A robot's wrist swings ±130° between two cheeks. A reducer in one cheek locates it along the axis; a ball bearing in the other only steadies it. We need the piece that holds this bearing in its cheek.

Distances run inwards from the cheek's outer face. The cheek is 20 mm thick, with a 64 mm bore and four M4 threads on a 72 mm circle. The bearing is 25 × 37 × 7 mm, tight on the wrist's hollow journal, and lies between 4 and 11 mm. Its outer ring must be free to shift 0.3 mm outwards. Two leads pass through the journal, in a rubber bush with a 24.4 mm lip.

The worst radial load is about 550 N: wrist, torch and payload at 3 g, with the swing axis upright, so that their weight tips the wrist. The bearing is sealed, and a cover keeps spatter off. 200 a year.

What matters here is that the bearing seat runs true to the cheek's bore. I turn the spigot and the seat in one chucking, so they share an axis.

The spigot is 63.96 mm in diameter, for the 64 mm bore, and 11 mm long, ending level with the bearing. The seat is 37.01 mm, so the outer ring slides. It is 7.3 mm deep, which leaves the 0.3 mm of float behind the ring. A fixed ring would fight the reducer over the wrist's position.

Beyond the seat a 33 mm hole leaves a 2 mm shoulder for the outer ring and clears the lip of the cable bush.

At 550 N the seat sees 550 / (37 × 7) = 2.1 MPa, so 6061 is ample and light. The flange is 80 mm across and 6 mm thick, with four 4.5 mm holes on the 72 mm circle.

CAD program (CadQuery, mm):

```python
"""Bearing cap."""

import cadquery as cq

PLAY = 0.04  # off the diameter of a spigot
SLIDE = 0.01  # on a bore that a ring or a dowel slides in (H7)
FLOAT = 0.3  # end play behind the outer ring of a bearing that only steadies
LEAD_IN = 0.5
CLEARANCE = {3: 3.4, 4: 4.5, 5: 5.5, 6: 6.6, 8: 9, 10: 11, 12: 13.5, 16: 18}

CARRIER_HALF = 58
CHEEK_BORE, CHEEK_CIRCLE, CHEEK_FLANGE = 64, 72, 80
SIDE_BEARING, SIDE_BEARING_X = (25, 37, 7), -47  # 6805-2RS

CAP_THICK, CAP_SPIGOT = 6, CARRIER_HALF + SIDE_BEARING_X

flange_r = CHEEK_FLANGE / 2
spigot_r = (CHEEK_BORE - PLAY) / 2
bore_r = (SIDE_BEARING[1] - 4) / 2
seat_r = (SIDE_BEARING[1] + SLIDE) / 2
seat_z = CAP_SPIGOT - SIDE_BEARING[2] - FLOAT

BEARING_CAP = [
    # outside, upwards
    (flange_r - LEAD_IN, -CAP_THICK),
    (flange_r, -CAP_THICK + LEAD_IN),
    (flange_r, -LEAD_IN),
    (flange_r - LEAD_IN, 0),
    (spigot_r, 0),
    (spigot_r, CAP_SPIGOT - LEAD_IN),
    (spigot_r - LEAD_IN, CAP_SPIGOT),
    # bore, downwards
    (seat_r + LEAD_IN, CAP_SPIGOT),
    (seat_r, CAP_SPIGOT - LEAD_IN),
    (seat_r, seat_z),
    (bore_r + LEAD_IN, seat_z),
    (bore_r, seat_z - LEAD_IN),
    (bore_r, -CAP_THICK + LEAD_IN),
    (bore_r + LEAD_IN, -CAP_THICK),
]

part = cq.Workplane("XZ").polyline(BEARING_CAP).close().revolve(360, (0, 0, 0), (0, 1, 0))

# M4 clearance holes through the flange
holes = (
    cq.Workplane("XY", origin=(0, 0, -CAP_THICK - 0.5))
    .polarArray(CHEEK_CIRCLE / 2, 22.5, 360, 4)
    .circle(CLEARANCE[4] / 2)
    .extrude(CAP_THICK + 1)
)

result = part.cut(holes)
```
